Both rear legs of a spraying drone hang from its frame plate, whose underside is 319 mm above the ground; all places are from the ground below the machine's centre, x to the right as seen from the front, y aft, z up. Two rubber-lined saddles for 18 mm tube hold the legs at (±62, 229, 310), each reaching out to x = ±72, with 5 mm pins running fore and aft at x = ±47; at the skids, sockets for the same tube lean inward by 26°, with floors at (±248, 300, 22) and M4 cross bolts at (±240, 300, 39.5), and a tank snout 124 mm wide passes between the legs with its top at z = 294. A hard landing pushes each foot up with 294 N at x = ±253, hose manifolds are tied to the legs, and 200 sets a year are built.

I make both legs from one tube, so no joint sits at the top, where bending is greatest. There 294 N on a lever of 253 − 72 = 181 mm puts 147 MPa on an 18 x 2 mm tube (363 mm³). The foot's 71 mm offset aft twists it too, 155 MPa in all; 6061-T6 yields at 275.

Such a tube would crack if bent hard, so it is bent in the softer temper T4, aged to T6 and drilled in a jig afterwards. Annealed tube won't do, as ageing alone doesn't harden it. The bend radius is 54 mm, three diameters. The top bends begin just outside the saddles, so these grip straight tube, and the top run passes above the snout.

Seen from the front, each leg leans outward by 26°. A knee 110 mm above the ground brings it upright in the side view, in line with the skid's socket. The pin holes run fore and aft, through the tube's neutral axis for a landing load.

The part in FreeCAD (millimetres):

```python
"""Rear hoop."""

import math
import FreeCAD as App
import Part
from FreeCAD import Vector

ARM_Z = 343
PLATE_T = 2
FRAME_GAP = 44
FLOOR_Z = ARM_Z - FRAME_GAP / 2
UNDER_Z = FLOOR_Z - PLATE_T
LEG_D = 18
LEG_WALL = 2
LEG_BEND_R = 54
LEG_LEAN = 26
SKID_X = 253
SKID_Z = 12.5
HOOP_Z = UNDER_Z - LEG_D / 2
REAR_HOOP = (229, 300, 110)  # y at the top, y at the skid, height of the knee
TEE_FLOOR = 11
TEE_BOLT_Z = 30
BOLT_HOLE = 4.3
SADDLE_X = 62
PIN_D = 5
PIN_INBOARD = 15


def leg_x(z):
    return SKID_X - (z - SKID_Z) * math.tan(math.radians(LEG_LEAN))


def hoop_corners(top_y, foot_y, knee_z):
    """The centre line's corners, from the right foot over the top to the left one."""
    foot_z = SKID_Z + TEE_FLOOR * math.cos(math.radians(LEG_LEAN))
    right = [Vector(leg_x(z), y, z) for y, z in ((foot_y, foot_z), (foot_y, knee_z), (top_y, HOOP_Z))]
    return right + [Vector(-p.x, p.y, p.z) for p in reversed(right)]


def tee_place(side, y):
    return App.Placement(Vector(side * SKID_X, y, SKID_Z), App.Rotation(Vector(0, 1, 0), -side * LEG_LEAN))


def hoop_holes(hoop):
    """Place, direction and diameter of the holes for bolts and pins."""
    feet = [tee_place(s, hoop[1]) for s in (1, -1)]
    pins = [(Vector(s * (SADDLE_X - PIN_INBOARD), hoop[0], HOOP_Z), Vector(0, 1, 0), PIN_D) for s in (1, -1)]
    return [(p.multVec(Vector(0, 0, TEE_BOLT_Z)), p.Rotation.multVec(Vector(1, 0, 0)), BOLT_HOLE) for p in feet] + pins


hoop = REAR_HOOP

corners, holes = hoop_corners(*hoop), hoop_holes(hoop)

edges = []
start = corners[0]
for a, b, c in zip(corners, corners[1:], corners[2:]):
    come, go = (b - a).normalize(), (c - b).normalize()
    half = come.getAngle(go) / 2
    short = LEG_BEND_R * math.tan(half)
    bend_start, bend_end = b - come * short, b + go * short
    bend_mid = b + (go - come).normalize() * (LEG_BEND_R / math.cos(half) - LEG_BEND_R)
    edges.append(Part.LineSegment(start, bend_start).toShape())
    edges.append(Part.Arc(bend_start, bend_mid, bend_end).toShape())
    start = bend_end
edges.append(Part.LineSegment(start, corners[-1]).toShape())
path = Part.Wire(edges)

outer, inner = [
    path.makePipeShell([Part.Wire([Part.makeCircle(r, corners[0], corners[1] - corners[0])])], True, False)
    for r in (LEG_D / 2, LEG_D / 2 - LEG_WALL)
]
part = outer.cut(inner)
for at, way, d in holes:
    part = part.cut(Part.makeCylinder(d / 2, 2 * LEG_D, at - way * LEG_D, way))

result = part
Part.show(result)
```
